This is the plug that closes a sintering furnace's floor and carries the crowns into the chamber, at up to 1560 °C. Heights are from the steel plate it stands on.

- Plate: a Ø19.96 spigot stands 4 mm up on the axis; a seal groove starts at Ø142.
- Mouth, when shut: bores of Ø143 up to 11.5 mm, Ø123 to 20.5, Ø96 to 32.5, then Ø81 to the chamber floor at 49. The plug may run 1 mm off the axis and must not touch. No straight path may be left for the glow.
- Six alumina pins, Ø5 x 20, upright and evenly spaced on a 64 mm circle, tops at 53 mm.
- On the pins stands a ceramic ring, Ø70 outside and Ø61.5 inside, which needs centring.

Rings, trays and work weigh up to 8 N. The plug lifts off by hand, and nothing may stain the work. Yearly need: 400, one per furnace.

One face sees 1560 °C and the other rests on steel, so the plug is thick ceramic fibre board, milled with the recess first.

Its steps follow the mouth with 1.5 mm of play at the side and under the mouth's ledges: Ø140 to 10 mm, Ø120 to 19, Ø93 to 31 and Ø78 to 48. At 1 mm off the axis, 0.5 mm is still free. The lower three steps each block the straight line down the gap above them.

A Ø68 step ends at 52.5 mm. The pins stand 0.5 mm above it, so the ring rests on alumina and not on soft fibre. Their holes are Ø5.2 x 19.5. They break out of the Ø68 step's side, but the lower 15 mm lie in the Ø78 step behind 4.4 mm of board. Each pin presses on its hole's floor with 8/(6 × 19.6) = 0.07 MPa.

A Ø58 boss reaches 3.5 mm into the ring and centres it within 1.75 mm. The recess below is Ø20.2 x 5, deeper than the spigot, so the base lies flat.

The model, in OpenSCAD:

```openscad
// Insulation table.

$fn = 96;

eps = 0.01;

PLATE_T = 5;
TABLE_STEPS = [[140, 10], [120, 19], [93, 31], [78, 48], [68, 52.5]];  // diameter, top
TABLE_EDGE_R = 1;
PIN_HOLE_D = 5.2;
top = TABLE_STEPS[4][1];
TABLE_BOSS = [58, top + 4];  // centres the spacer ring
PIN_L = 20;
PIN_PROUD = 0.5;
PIN_PLACE_R = 32;
RAM_SPIGOT_D = 20;
RAM_SPIGOT_H = 9;
TABLE_RECESS_D = RAM_SPIGOT_D + 0.2;
TABLE_RECESS_H = RAM_SPIGOT_H - PLATE_T + 1;

// Half section of a disc with a rounded top rim.
module rounded_step(d, h, r) {
    hull() {
        square([d / 2 - r, h]);
        square([d / 2, h - r]);
        translate([d / 2 - r, h - r]) circle(r, $fn = 32);
    }
}

module table_body() {
    rotate_extrude($fn = 192) {
        for (step = [for (i = [0:3]) TABLE_STEPS[i], TABLE_BOSS])
            rounded_step(step[0], step[1], TABLE_EDGE_R);
        // the top step keeps its sharp rim
        square([TABLE_STEPS[4][0] / 2, top]);
    }
}

difference() {
    table_body();

    // recess that centres it on the plate's spigot
    translate([0, 0, -eps])
        cylinder(d = TABLE_RECESS_D, h = TABLE_RECESS_H + eps);

    // pin holes
    for (a = [0:60:300])
        rotate([0, 0, a])
            translate([PIN_PLACE_R, 0, top - (PIN_L - PIN_PROUD)])
                cylinder(d = PIN_HOLE_D, h = PIN_L - PIN_PROUD + eps);
}
```
